Please design the hatch over the power electronics in a robot's upper back. It lets the cooling air out and carries the emergency stop button.

Datum: the centre of four boss faces on the back shell; x backward, z up. The bosses are at y ±74, z ±71, with pilot holes for 2.9 mm screws. Between them the shell has an opening 140 mm wide and 154 mm high. The shell's curved skin lies 5 mm or more in front of the boss faces.

Three 40 mm fans, with about 25 cm² of open area in all, blow in at the chest. The button is a standard 22 mm panel type with a ring nut, and needs 30 mm behind the panel's face. Inside the opening, 15 mm in front of the boss faces is free for it. The hatch may stand out up to 30 mm. People will hit the button hard. 100 a year, indoors.

The button sets the depth. It needs 30 mm behind the panel and has 15 mm inside the boss faces, so the panel must stand out at least 15 mm. I take 22 mm, and the button then reaches 8 mm inside.

The hatch is a box of 176 × 170 mm with 2.5 mm walls and a 4 mm panel, sintered from PA12 and painted. Its outer edges are rounded to 12 mm. The rim follows the shell's curve with a 0.5 mm gap, so only the four bosses touch and a blow on the button goes into them. Their screws are sunk in wells from outside.

A hard blow sets the panel's thickness. I take 500 N, and a plate held 50 mm round the button's 29 mm collar: as thin as the walls, it would see 0.8 × 500 / 2.5² = 64 MPa, and sintered PA12 breaks at about 48 MPa. At 4 mm the stress is 0.8 × 500 / 4² = 25 MPa. The extra 1.5 mm lies on the inside, so the button reaches no deeper.

Seven slots, 4 mm high and 104 mm long, let the air out. Together they have 29 cm², a little more than the fans. The button sits above them on the centre line, in a 22.4 mm hole.

The model, in CadQuery:

```python
"""Back pack. Hatch over the power board, with the air outlet and the stop button

Here x runs forward, and the brief's datum, the centre of the four boss faces, lies at x -124, y 0, z 420.
"""

import math
import cadquery as cq

WAIST_Z = 92
SEAM = 0.5
WALL = 2
TORSO_WALL = 2.5


def section(z, x0, x1, half, n):
    """The outline at height z: x0 to x1 deep, twice half wide. n: 2 an ellipse, 3 full, 6 nearly square."""
    mid, edges = (x0 + x1) / 2, []
    for reach in (x1 - mid, x0 - mid):
        turns = [k * math.pi / 200 for k in range(201)]
        fine = [(mid + reach * round(math.sin(t), 9) ** (2 / n), half * math.copysign(abs(math.cos(t)) ** (2 / n), math.cos(t))) for t in turns]
        run = [0]
        for a, b in zip(fine, fine[1:]):
            run.append(run[-1] + math.dist(a, b))
        points = []
        for k in range(13):
            along = run[-1] * k / 12
            i = min(sum(r <= along for r in run), 200) - 1
            f = (along - run[i]) / (run[i + 1] - run[i])
            points.append(cq.Vector(*(a + f * (b - a) for a, b in zip(fine[i], fine[i + 1])), z))
        ways = [cq.Vector(math.copysign(run[-1] / 12, way * reach), 0, 0) for way in (1, -1)]
        edges.append(cq.Edge.makeSpline(points, tangents=ways, parameters=list(range(13)), scale=False))
    return cq.Wire.assembleEdges(edges)


def evenly(rows, count):
    """Rows at even steps, on curves that pass through the given ones and never overshoot them."""
    steps = [math.hypot(b[0] - a[0], max(abs(v - u) for u, v in zip(a[1:4], b[1:4]))) for a, b in zip(rows, rows[1:])]
    rates = [[(v - u) / h for u, v in zip(a, b)] for a, b, h in zip(rows, rows[1:], steps)]
    slopes = [rates[0], *([2 * p * q / (p + q) if p * q > 0 else 0 for p, q in zip(a, b)] for a, b in zip(rates, rates[1:])), rates[-1]]
    out = []
    for i in range(count):
        s, k = i * sum(steps) / (count - 1), 0
        while k < len(steps) - 1 and s > steps[k]:
            s, k = s - steps[k], k + 1
        t, h = s / steps[k], steps[k]
        out.append([(1 + 2 * t) * (1 - t) ** 2 * a + t * (1 - t) ** 2 * h * p + t * t * (3 - 2 * t) * b + t * t * (t - 1) * h * q
                    for a, b, p, q in zip(rows[k], rows[k + 1], slopes[k], slopes[k + 1])])
    return out


def body(rows, wall=0.0, count=18):
    """A smooth solid through rising rows (z, x0, x1, half width, fullness); with a wall, the room inside it, open below."""
    inner = []
    for k, (z, x0, x1, half, n) in enumerate(rows):
        a, b = rows[max(k - 1, 0)], rows[min(k + 1, len(rows) - 1)]
        leans = [math.atan2(d, b[0] - a[0]) for d in (b[1] - a[1], a[2] - b[2], a[3] - b[3])]
        drop = math.sin(sum(leans) / 3)
        inset = [wall * (1 - drop * math.sin(lean)) / math.cos(lean) for lean in leans]
        open_end = (k == 0) - (k == len(rows) - 1 and drop < 0.5)
        inner.append((z - wall * (open_end or drop), x0 + inset[0], x1 - inset[1], half - inset[2], n))
    return cq.Solid.makeLoft([section(*row) for row in evenly(inner, count)])


HEM = WAIST_Z + 25  # height of the shell's lower edge
TORSO = ((HEM, -98, 108, 136, 2.6), (200, -103, 116, 141, 2.6), (300, -112, 121, 150, 2.6), (360, -117, 122, 157, 2.55),
         (415, -119, 122, 168, 2.45), (465, -117, 119, 178, 2.4), (512, -107, 111, 170, 2.4), (545, -88, 92, 150, 2.5),
         (563, -64, 62, 128, 2.6), (572, -40, 24, 98, 2.6))
HATCH = (88, 335, 505, 20)  # half width, bottom, top, corner
PACK_X, PACK_SEAT = -146, -124
PACK_PANEL = 4  # thicker than the walls, for hard blows on the stop button
PACK_SCREWS = [(z, y) for y in (-74, 74) for z in (349, 491)]
PACK_GRIP = 4  # what each screw head clamps
STOP_Z = 470

half, bottom, top, corner = HATCH
middle = (bottom + top) / 2

room = (
    cq.Workplane("YZ", origin=(PACK_X + PACK_PANEL, 0, middle))
    .rect(2 * (half - TORSO_WALL), top - bottom - 2 * TORSO_WALL)
    .extrude(-80 - PACK_X - PACK_PANEL)
    .edges("|X").fillet(corner - TORSO_WALL)
    .faces("<X").edges().fillet(12 - TORSO_WALL)
)
bosses = (
    cq.Workplane("ZY", origin=(PACK_SEAT, 0, 0))
    .pushPoints(PACK_SCREWS)
    .circle(11 / 2)
    .extrude(PACK_SEAT - PACK_X - WALL)
)
part = (
    cq.Workplane("YZ", origin=(PACK_X, 0, middle))
    .rect(2 * half, top - bottom)
    .extrude(-90 - PACK_X)
    .edges("|X").fillet(corner)
    .faces("<X").edges().fillet(12)
    .cut(room)
    .union(bosses)
    .cut(cq.Workplane(obj=body(TORSO, -SEAM, 24)))
)

# Seen from behind, with local x up and local y across
result = (
    part.copyWorkplane(cq.Workplane("ZY", origin=(PACK_X, 0, 0)))
    .pushPoints(PACK_SCREWS)
    .cboreHole(3.4, 6.5, PACK_SEAT - PACK_GRIP - PACK_X)
    .pushPoints([(z, 0) for z in range(360, 430, 10)])
    .slot2D(104, 4, 90)
    .cutBlind(-5)
    .pushPoints([(STOP_Z, 0)])
    .hole(22.4, 5)  # IEC 60947-5-1 panel hole
)
```
